- Sucks liquid from the rear end of narrow test troughs, then lifts clear.
- Datum: centre of the tip. The tip points down and lands on the trough's floor.
- The trough is 12.5 mm deep and about 9 mm wide at the floor. The needle has 10 mm of its length to itself, in front of the end wall. While the needle is down, the tray is tipped 8°, lower at the rear; the end wall's top edge is then 6.9 mm behind the tip and 11.4 mm above it.
- The holder behind it has a horizontal bore, 3.63 mm, with its axis 15.5 mm above the tip. It runs from 19 to 27 mm behind the tip, and a set screw bears from the side.
- A silicone hose of 3 mm bore comes from behind and needs 13 mm to grip. It must end no more than 55 mm behind the tip.
- Landing force up to 3 N; suction 0.2 bar.
- Serum, reagents, water and ethanol. 500 a year.

Suction has to turn from vertical to horizontal within 15.5 mm of height. One bent tube does that without a joint where serum could lodge. I use 316 stainless, which stands the serum and the rinsing, in 3.6 x 0.5 mm tube: it slides into the 3.63 mm bore and stretches the 3 mm hose by a fifth, so the hose seals.

The bend has a centreline radius of 7.5 mm, about twice the diameter, which the tube takes without flattening. The horizontal leg's underside is 13.7 mm above the tip, and both the leg and the inside of the bend clear the tipped trough's end wall by over 2 mm. The tip is cut square; the floor's slope leaves 0.5 mm open under its rear edge for the liquid. On a level tray the wall's edge would be 4 mm behind the tip and 12.5 mm up, where it touches the bend, and the floor would close the tip. So the needle may go down only with the tray tipped.

At 3 N the worst bending is at the holder's face, 19 mm from the tip: 57 N mm on a section modulus of 3.3 mm³, or 17 MPa. The wall could be thinner for strength, but the set screw bears on it.

The leg ends 52 mm behind the tip, leaving 25 mm past the holder for the hose's 13 mm and a tie.

The part in OpenSCAD (millimetres):

```openscad
// Needle. The tip's centre, the brief's datum, is at (0, -64, 44.5); Y runs to the rear and Z up.

$fn = 96;

PIVOT_Y = 211;
RAIL_Y = 331;
NEEDLE_D = 3.6;
NEEDLE_WALL = 0.5;
NEEDLE_Y = PIVOT_Y + 56 - RAIL_Y;
NEEDLE_TIP = 44.5;
NEEDLE_Z = 60;
NEEDLE_R = 7.5;
NEEDLE_END = -12;
eps = 0.01;

// Round rod along the needle's path, longer by extra at both ends
module rod(d, extra = 0) {
    bend_y = NEEDLE_Y + NEEDLE_R;
    bend_z = NEEDLE_Z - NEEDLE_R;

    translate([0, NEEDLE_Y, NEEDLE_TIP - extra])
        cylinder(d = d, h = bend_z - NEEDLE_TIP + extra + eps);

    translate([0, bend_y, bend_z])
        rotate([90, 0, 90])
            rotate([0, 0, 90])
                rotate_extrude(angle = 90)
                    translate([NEEDLE_R, 0])
                        circle(d = d);

    translate([0, NEEDLE_END + extra, NEEDLE_Z])
        rotate([90, 0, 0])
            cylinder(d = d, h = NEEDLE_END - bend_y + extra + eps);
}

difference() {
    rod(NEEDLE_D);
    rod(NEEDLE_D - 2 * NEEDLE_WALL, extra = eps);
}
```
